Each blower in an air shower sits on a tray that slides into the wall and is then drawn up by bolts against a foam gasket. Two of these brackets hold the tray, one at each end. Heights are from the cabinet floor; distances are from the row of bolts, outward past the tray's end.

- The tray's top face must finish 118.8 mm up, since this height sets the gasket's squeeze.
- The tray is 188 wide. It has two M6 threads at this end, 60 either side of its middle, and ends 18 mm beyond them.
- It slides in 10 mm lower, on an angle that the bracket also carries. That angle's upright back stands 24 mm out.
- Bolts are put in from above, and the holes must take up the scatter of welded work.
- Load per bracket: 100 N, from blower and gasket.
- 1,200 a year.

The height is the size that matters, so the tray is pulled up against a fixed face instead of being set with nuts. A C section gives that face: a foot on the floor, an upright web, and a top flange whose underside is exactly 118.8 mm up.

It is folded from 2 mm stainless 304, laser-cut, and welds straight to a stainless floor. It is as long as the tray is wide, 188 mm.

The web's inner face stands 24 mm out from the bolts, where the runner's back lies against it. The flanges reach 20 mm the other way, past the bolts.

The top flange bends under 100 N at a lever of 24 mm. Over 188 x 2 mm that is 2400 / 125 = 19 MPa, so there is ample reserve for knocks in transport.

The two bolt holes are 8 mm for M6, which lets the tray find its place under the gasket.

The part in build123d (millimetres):

```python
"""Fan bracket. Its two bolts lift the blower's tray off the runner to the top flange, which sets the squeeze of the outlet gasket."""

import math
from build123d import *

BASE_H = 50
PLATE = 1.2
HEAVY = 2
LOOSE = {3: 5, 4: 5, 6: 8}  # bolt holes by thread size, wide enough to take up the scatter of welded and folded work
TAB = 20  # reach of foot and top flange past the bolts
FAN_Z = 360
FOOT_Y = -170
MOUNT_H = 20
TRAY_W = 188
TRAY_Z = FAN_Z + FOOT_Y - MOUNT_H  # its face, which is bolted up under the brackets' top flanges
TRAY_BOLT_X = 60
BRACKET_WEB = 26
Z = Vector(0, 0, 1)
CUT = Mode.SUBTRACT
BOTH = (-1, 1)


def at(point, way, x_dir=None):
    """A place whose z axis points along way."""
    return Location(Plane(origin=point, x_dir=x_dir, z_dir=way))


def holes(d, points, way=Z, reach=5):
    """Holes in the piece in hand, reach to each side of the points."""
    with Locations(*[at(Vector(*p), way) for p in points]):
        Cylinder(d / 2, 2 * reach, mode=CUT)


def folded(points, t):
    """Section of a sheet t thick that lies to the left of the points. A corner's inside radius is t, or its third number."""
    spots = [Vector(*p[:2]) for p in points]
    ways = [(b - a).normalized() for a, b in zip(spots, spots[1:])]
    lefts = [Z.cross(w) for w in ways]
    with BuildSketch() as section:
        with BuildLine():
            for face in (0, t):
                here = spots[0] + lefts[0] * face
                for k in range(1, len(spots) - 1):
                    hand = math.copysign(1, ways[k - 1].cross(ways[k]).Z)
                    radius = (points[k][2] if len(points[k]) > 2 else t) + t * (hand > 0)
                    setback = radius * math.tan(math.radians(ways[k - 1].get_angle(ways[k])) / 2)
                    centre, arm = spots[k] - ways[k - 1] * setback + lefts[k - 1] * hand * radius, face - hand * radius
                    arc = [centre + n * arm for n in (lefts[k - 1], (lefts[k - 1] + lefts[k]).normalized(), lefts[k])]
                    Line(here, arc[0])
                    ThreePointArc(*arc)
                    here = arc[2]
                Line(here, spots[-1] + lefts[-1] * face)
            for k in (0, -1):
                Line(spots[k], spots[k] + lefts[k] * t)
        make_face()
    return section.sketch


high = TRAY_Z + HEAVY - BASE_H - PLATE
with BuildPart() as bracket:
    extrude(Plane.YZ * folded([(-TAB, 0), (BRACKET_WEB, 0), (BRACKET_WEB, high), (-TAB, high)], HEAVY), TRAY_W / 2, both=True)
    holes(LOOSE[6], [(s * TRAY_BOLT_X, 0, high) for s in BOTH])

result = bracket.part
```
